A mast with a satellite receiver and compass stands on the thin plastic shell of a drone. The shell alone would flex, so the mast must also be steadied by the frame below. Design the part that clamps the mast and reaches down to the frame. The datum is its top face, which presses up against a washer.

- The mast's M10 x 1 stud comes 10.7 mm down past the datum.
- The frame's plate is 1.5 mm thick, with its top 65.4 mm below the datum. It has a 13.3 mm hole on the same axis, and the part must slip in from above when the shell is lowered.
- A lead with a 5 x 2.8 mm plug runs down through the middle.
- It is tightened inside the shell, before the shell goes on.
- It may not disturb the compass.
- At 2 g the receiver pulls sideways with 0.6 N, 145 mm above the datum.
- 200 a year.

One long nut can do both jobs: clamp the mast, and carry its bending down to the frame. Aluminium leaves the compass alone.

I start from 13 x 2 mm tube. Its 13 mm outside has 0.3 mm of play in the plate's hole, and its 9 mm bore is the right core for an M10 x 1 thread and passes the plug. The thread is 14 mm deep, more than the stud reaches, and leaves a 1.5 mm wall.

At 69 mm long, the pillar ends 2.1 mm below the plate, so full diameter lies in the hole beyond the 1 mm lead-in chamfer. The load is tiny: 0.6 N x 145 mm is under 0.1 N m.

A 4 mm cross hole, 30 mm down, takes a bar for tightening, so the round tube needs no flats. It is sawn, then turned at the end, drilled and tapped.

The model, in FreeCAD:

```python
"""Mast pillar. The mast foot's nut, drawn out down to the frame, so that the shell takes no bending."""

import FreeCAD as App
import Part
from FreeCAD import Vector

MAST_STUD = 10
PILLAR_D = 13
PILLAR_WALL = 2
PILLAR_L = 69
PILLAR_THREAD = 14
PILLAR_TOMMY = (4, 30)


def ring(outside, bore, height):
    return Part.makeCylinder(outside / 2, height).cut(Part.makeCylinder(bore / 2, height))


pillar = ring(PILLAR_D, PILLAR_D - 2 * PILLAR_WALL, PILLAR_L).translated(Vector(0, 0, -PILLAR_L))
foot = [e for e in pillar.Edges if abs(e.CenterOfMass.z + PILLAR_L) < 0.01]
pillar = pillar.makeChamfer(1, [max(foot, key=lambda e: e.Curve.Radius)])
thread = Part.makeCylinder(MAST_STUD / 2, PILLAR_THREAD, Vector(0, 0, -PILLAR_THREAD))  # M10 x 1
pillar = pillar.cut(thread)
tommy = Part.makeCylinder(
    PILLAR_TOMMY[0] / 2, 2 * PILLAR_D, Vector(-PILLAR_D, 0, -PILLAR_TOMMY[1]), Vector(1, 0, 0)
)
pillar = pillar.cut(tommy)

result = pillar
Part.show(result)
```
